- Limits a motor shaft to 76° each way from the middle of its travel, by striking a fixed aluminium dog.
- Shaft: 5.98 mm, with opposite flats 2.6 and 2.8 mm from the axis. At mid-travel the 2.6 mm flat faces straight away from the dog.
- Dog: between radii of 6.5 and 8 mm. Each flank is flat, parallel to a radius 20° from the dog's centreline and 1.15 mm inside it.
- Along the shaft, from the dog's root: a spring washer fills the first 0.4 mm, and a retaining clip sits at 1.9 mm.
- Nothing else stands within 8.3 mm of the axis.
- Load: a hand's 1 N·m, at either end of the travel.
- It must not go on the wrong way round.
- 5,000 a year.

At 1 N·m the dog is pressed with about 150 N at 6.7 mm from the axis, while the shaft's flats push on the hole with some 400 N. Thin edges take both loads, so the plate is 420 stainless, stamped and then hardened. Washer and clip leave 1.5 mm for its thickness.

The travel is short, so a narrow finger would swing too far. Each flank has to stand 84° from the middle (180 − 20 − 76), and the finger becomes a sector of about half a circle. Its flanks run parallel to a radius, 1.15 mm outside it, so that they meet the dog flat.

The sector reaches 7.9 mm and clears its surroundings by 0.4 mm. The 10.6 mm hub passes inside the dog with 1.2 mm to spare. The hole repeats the two unequal flats with 0.05 mm of play, so it fits one way only. Corners are rounded to 0.75 mm.

The part in FreeCAD (millimetres):

```python
"""Roll stop plate.

z = 0 is its face on the spring washer, 0.4 mm from the dog's root. At mid-travel the dog lies toward -y.
"""

import math
import FreeCAD as App
import Part
from FreeCAD import Vector

SWING = 160  # each way, as a narrow finger would allow
ROLL_SWING = 76
BEARING_BORE = 6
STOP_T, STOP_D, STOP_REACH, STOP_PLAY, FINGER_W = 1.5, 10.6, 7.9, 0.05, 2.3
SHAFT_FLATS = (2.6, -2.8)  # unequal, so that the stop plate goes on one way only
JOURNAL_D = BEARING_BORE - 0.02  # the shaft's diameter at the plate


def polar(r, angle):
    return Vector(r * math.cos(math.radians(angle)), r * math.sin(math.radians(angle)), 0)


def stop_outline(swing):
    """A hub with a finger; for a shorter swing the finger widens to a sector."""
    hub, tip = [polar(r, 90 - SWING + swing - math.degrees(math.asin(FINGER_W / 2 / r))) for r in (STOP_D / 2, STOP_REACH)]
    hub_left, tip_left = Vector(-hub.x, hub.y, 0), Vector(-tip.x, tip.y, 0)
    return Part.Face(Part.Wire([
        Part.LineSegment(hub, tip).toShape(),
        Part.Arc(tip, Vector(0, STOP_REACH, 0), tip_left).toShape(),
        Part.LineSegment(tip_left, hub_left).toShape(),
        Part.Arc(hub_left, Vector(0, -STOP_D / 2, 0), hub).toShape(),
    ]))


def stop_hole():
    r = JOURNAL_D / 2 + STOP_PLAY
    top, bottom = [flat + math.copysign(STOP_PLAY, flat) for flat in SHAFT_FLATS]
    x_top, x_bottom = [math.sqrt(r**2 - y**2) for y in (top, bottom)]
    a, b = Vector(x_bottom, bottom, 0), Vector(x_top, top, 0)
    c, d = Vector(-x_top, top, 0), Vector(-x_bottom, bottom, 0)
    return Part.Face(Part.Wire([
        Part.Arc(a, Vector(r, 0, 0), b).toShape(),
        Part.LineSegment(b, c).toShape(),
        Part.Arc(c, Vector(-r, 0, 0), d).toShape(),
        Part.LineSegment(d, a).toShape(),
    ]))


swing = ROLL_SWING

plate = stop_outline(swing).extrude(Vector(0, 0, STOP_T))
corners = [e for e in plate.Edges if abs(e.CenterOfMass.z - STOP_T / 2) < 1e-6]
plate = plate.makeFillet(STOP_T / 2, corners)
plate = plate.cut(stop_hole().extrude(Vector(0, 0, STOP_T)))

result = plate
Part.show(result)
```
